- Holds a motor's speed controller board on the arm of a drone and carries the board's heat sink.
- The arm is flat and 27 mm wide; the tray is stuck to it with an adhesive rubber pad.
- Board: 54 × 23 × 1.6 mm, with small parts on its underside. Heights below are from its top face, lengths from its middle.
- Two cable ties, 2.5 mm wide, go over the board and round the arm at 18.4 mm either side of the middle.
- Heat sink: its body is 23.2 mm wide, and the underside of its lid must lie at 8.2, bonded down all along both sides.
- Three air ducts cross the sink, 6.4 mm wide and 4 mm high, 9 mm apart, at a height of 5.5. They lean 25° toward the motor, and the middle one is 0.9 mm that way from centre.
- Propeller wash, drizzle, vibration. 3,000 a year.

The section is the same all along, so I saw the tray from an extruded channel in 6063 aluminium, which also spreads heat, and mill only the windows.

The channel is 26 mm wide, inside the arm's 27, with 1.2 mm walls. That leaves 23.6 mm inside: room for the board, and 0.2 mm each side of the sink. Two ledges, 3.7 mm up, carry the board by its long edges and leave 2.5 mm under it for the small parts. The walls end at 3.7 + 1.6 + 8.2 = 13.5 mm, so they set the sink's height without shims.

It is 34 mm long. The ties' inner edges are 17.15 mm from the middle, so they just pass the tray and press on the board's free ends.

Each wall has three windows, 5.8 × 7 mm, on the ducts' pitch and lean, so air blows straight through. A strip of 1.2 mm stays above them for the bond.

The part in CadQuery (millimetres):

```python
"""ESC tray. z = 0 is its underside, 5.3 below the board's top face; +x points to the motor."""

import math
import cadquery as cq

TRAY_L, TRAY_W, TRAY_H, TRAY_WALL, TRAY_LEDGE = 34, 26, 13.5, 1.2, (2.3, 3.7)
TRAY_SLOTS, TRAY_SLOT_PITCH, TRAY_SLOT, TRAY_SLOT_R, TRAY_SLOT_Z, TRAY_SLOT_LEAN = 3, 9, (5.8, 7), 1.3, 8.8, 25


def both_sides(points):
    """A half outline and its mirror image across x = 0."""
    return [*points, *[(-p[0], *p[1:]) for p in reversed(points) if p[0]]]


def quartered(x, y):
    return [(x, y), (-x, y), (-x, -y), (x, -y)]


def tray_section():
    wall, ledge = TRAY_W / 2 - TRAY_WALL, TRAY_W / 2 - TRAY_LEDGE[0]
    return both_sides([(TRAY_W / 2, 0), (TRAY_W / 2, TRAY_H), (wall, TRAY_H), (wall, TRAY_LEDGE[1]), (ledge, TRAY_LEDGE[1]), (ledge, TRAY_WALL)])


def slanted(size, radius):
    """A window that leans along +x, about its middle."""
    lean = math.tan(math.radians(TRAY_SLOT_LEAN))
    return (
        cq.Workplane("XZ", origin=(0, TRAY_W / 2, TRAY_SLOT_Z))
        .polyline([(x + y * lean, y) for x, y in quartered(size[0] / 2, size[1] / 2)])
        .close()
        .extrude(TRAY_W)
        .edges("|Y")
        .fillet(radius)
    )


tray = (
    cq.Workplane("YZ", origin=(-TRAY_L / 2, 0, 0))
    .polyline(tray_section())
    .close()
    .extrude(TRAY_L)
)

window = slanted(TRAY_SLOT, TRAY_SLOT_R)
for i in range(TRAY_SLOTS):
    tray = tray.cut(window.translate(((i - (TRAY_SLOTS - 1) / 2) * TRAY_SLOT_PITCH, 0, 0)))

result = tray
```
